- Job: cover the electronics end of a robot joint, and come off often for service.
- Datum: joint axis, with z from the joint's driven face.
- Housing below: 146 outside, 136 bore. Its rim slopes at 20°, passing z = 129 on the axis, and is highest at 0°, over the housing's side branch. A foam gasket 1 mm thick lies on the rim and wants about a third of squeeze.
- Fixing: three M3 threads in the housing's inner web, top face z = 89.5, 8 deep, at radius 62.8 and 60°, 180°, 300°. M3 x 35 screws are in stock.
- Contents: a circuit board 78 across at z = 163.5, with leads up to about z = 176.
- Room: up to z = 200.
- Loads: knocks and hands only. Indoors, warm from the drive.
- Quantity: 120 a year.

At 120 a year a mould would not pay, and long pillars inside a sloping shell would make it a difficult one. Printed in PA12 powder, the cap needs no tool and is tough enough for knocks.

The shell is 3 mm thick and ends at z = 188, which leaves about 9 mm over the leads. Its edge follows the housing's slope with a 0.7 mm gap, measured upright, so the gasket is pressed from 1 to 0.66 mm.

The gasket must not set the screw force, so three pillars stand hard on the web. Each is 9.2 mm across and tied to the wall by a 4 mm rib. The screw heads sit deep inside them, at z = 117, so an M3 x 35 reaches 7.4 mm into the web.

Both flanks have three grooves 1.2 deep, which leave 1.8 mm of wall. The top has a shallow sunk disc.

The part in OpenSCAD (millimetres):

```openscad
// Large cap.

$fn = 96;
FINE = 240;  // facets of the large radii
eps = 0.01;

SEAM = 4;
CAP_SLOPE = 20;
CAP_WALL = 3;
CAP_GAP = 0.7;
PILLAR_ANGLES = [60, 180, 300];
PILLAR_D = 9.2;
CAP_SCREW = 35;

// z runs from the driven face toward the cap.
d = 146;  // housing
wall = 5;
rim_z = 129;
height = 188;
cap_r = 13;
web_z = 81.5;
web_t = 8;

bore_r = d / 2 - wall;
web_top = web_z + web_t;
pillar_r = bore_r - 5.2;

FIN_PITCH = 8;
FIN_COUNT = 3;
FIN_GROOVE = 3;
GROOVE_DEPTH = 1.2;

cap_screw_z = web_z + 0.6 + CAP_SCREW;

module cap_section(inset) {
    r = cap_r - inset;
    lean = atan(1.5 / (height - inset - rim_z));
    x = d / 2 - 1.5 - inset - r / tan(45 + lean / 2);
    steps = 24;
    polygon([
        [0, SEAM],
        [d / 2 - inset, SEAM],
        [d / 2 - inset, rim_z],
        for (i = [0:steps])
            let (a = lean + (90 - lean) * i / steps)
            [x + r * cos(a), height - inset - r + r * sin(a)],
        [0, height - inset]
    ]);
}

module skin(inset) {
    rotate_extrude($fn = FINE) cap_section(inset);
}

module at_pillars() {
    for (a = PILLAR_ANGLES)
        rotate([0, 0, a]) translate([pillar_r, 0, 0]) children();
}

// Housing and cap part on this slope, highest over the stub.
module above_rim(lift = 0) {
    translate([0, 0, rim_z + lift])
        rotate([0, -CAP_SLOPE, 0])
            translate([-height, -height, 0])
                cube(2 * height);
}

module grooves() {
    difference() {
        for (k = [0:FIN_COUNT - 1])
            translate([0, 0, height - cap_r - FIN_GROOVE - k * FIN_PITCH])
                cube([0.6 * d, d + 2, FIN_GROOVE], center = true);
        skin(GROOVE_DEPTH);
    }
}

module ties() {
    intersection() {
        at_pillars() translate([0, -2, web_top]) cube([12, 4, height]);
        skin(2);
    }
}

module feet() {
    intersection() {
        at_pillars() translate([0, 0, web_top]) cylinder(d = PILLAR_D, h = height);
        skin(1.5);
    }
}

module shell() {
    difference() {
        skin(0);
        skin(CAP_WALL);
        grooves();
        // sunk disc
        translate([0, 0, height - 0.8])
            cylinder(d = d - 2 * cap_r - 22, h = 1, $fn = FINE);
    }
}

module screw_holes() {
    at_pillars() {
        translate([0, 0, web_top - eps]) cylinder(d = 3.6, h = height - web_top);
        translate([0, 0, cap_screw_z]) cylinder(d = 6.2, h = height - cap_screw_z + 1);
    }
}

// Three pillars, tied to the wall, stand on the housing's web and take the screws.
// The cap has fins on both flanks and a sunk disc.
module cap() {
    difference() {
        union() {
            intersection() {
                union() {
                    shell();
                    ties();
                }
                above_rim(CAP_GAP);
            }
            feet();
        }
        screw_holes();
    }
}

cap();
```
